- Holds a camera's sliding sleeve above the optics of a laser welding head, and clamps the camera's lens in the head.
- Datum: the head's top face, on the camera axis.
- Below it: an M33×1 thread, 8 mm deep, and a Ø32 lens whose upper face lies 6 mm down.
- Above it: the sleeve, Ø31.96. Its lower end stands at 63 mm and its Ø39 collar begins at 81 mm. It must slide 3 mm each way to focus, turn freely, and then lock.
- An electronics box stands 24 mm from the axis on one side, up to 71 mm high, and a block 44 mm away on the next side. The other two sides are open from 33 mm up.
- Stray light must not reach the camera.
- Load: a 130 g camera on a moving robot. 300 a year.

This is a round part with a thread and two bores, so it is turned from 6061 in two chuckings. It is dyed black to keep reflections out of the picture.

The lower end is M33×1 and reaches 6 mm into the head, down to the lens, so no separate lens ring is needed. The shoulder stays 0.6 mm off the head, so that the end always lands on the lens first. If both met at once, ±0.2 mm on the depth of the lens's seat and ±0.1 mm each on the lens and the tube's end could stop the shoulder first and leave the lens up to 0.4 mm loose. With these tolerances 0.2 to 1 mm stays open under the shoulder, and the thread behind it keeps the light out. The outside is Ø42, which clears the electronics box by 3 mm.

The tube ends at 78 mm, 3 mm under the sleeve's collar. Its Ø32 bore is 19 mm deep and ends at 59 mm, 4 mm under the sleeve. Both gaps cover the focusing travel. Below that the bore narrows to 28 mm.

Two M4 set screws, 8 mm below the mouth and 90° apart, lock the sleeve by pushing it against the opposite wall. The 5 mm wall gives them thread. It has four M4 holes at that height, 90° apart, because the tube screws in, and the thread's start decides which way they face once it is tight. With only two holes, one could end up facing the electronics box, which is 3 mm away and reaches 71 mm, while the screws sit at 70 mm, so no key would get in. Of the four, at most one faces the box, and the two screws go into neighbouring free ones. The sleeve covers the unused holes, so they let in no light.

The model, in CadQuery:

```python
"""Lens tube."""

import cadquery as cq

LENS_D = 32
LENS_TUBE = 78
SLEEVE_D = 32
LENS_THREAD = LENS_D + 1

# M33 x 1 below; the shoulder stays 0.6 off the head, so that the end always clamps the lens
tube = (
    cq.Workplane("XZ")
    .polyline([
        (14, -6),
        (LENS_THREAD / 2 - 0.7, -6),
        (LENS_THREAD / 2, -6 + 0.7),
        (LENS_THREAD / 2, -2),
        (15.7, -2),
        (15.7, 0.6),
        (21 - 0.5, 0.6),
        (21, 0.6 + 0.5),
        (21, LENS_TUBE - 1),
        (21 - 1, LENS_TUBE),
        (SLEEVE_D / 2 + 0.5, LENS_TUBE),
        (SLEEVE_D / 2, LENS_TUBE - 0.5),
        (SLEEVE_D / 2, LENS_TUBE - 19),
        (14, LENS_TUBE - 19),
    ])
    .close()
    .revolve(360, (0, 0), (0, 1))
)

# four holes for the two screws: however the thread's start turns the tube, a key reaches two neighbouring ones
for plane in ("XZ", "YZ"):
    tube = tube.cut(
        cq.Workplane(plane, origin=(0, 0, LENS_TUBE - 8)).circle(4 / 2).extrude(22, both=True)
    )

result = tube
```
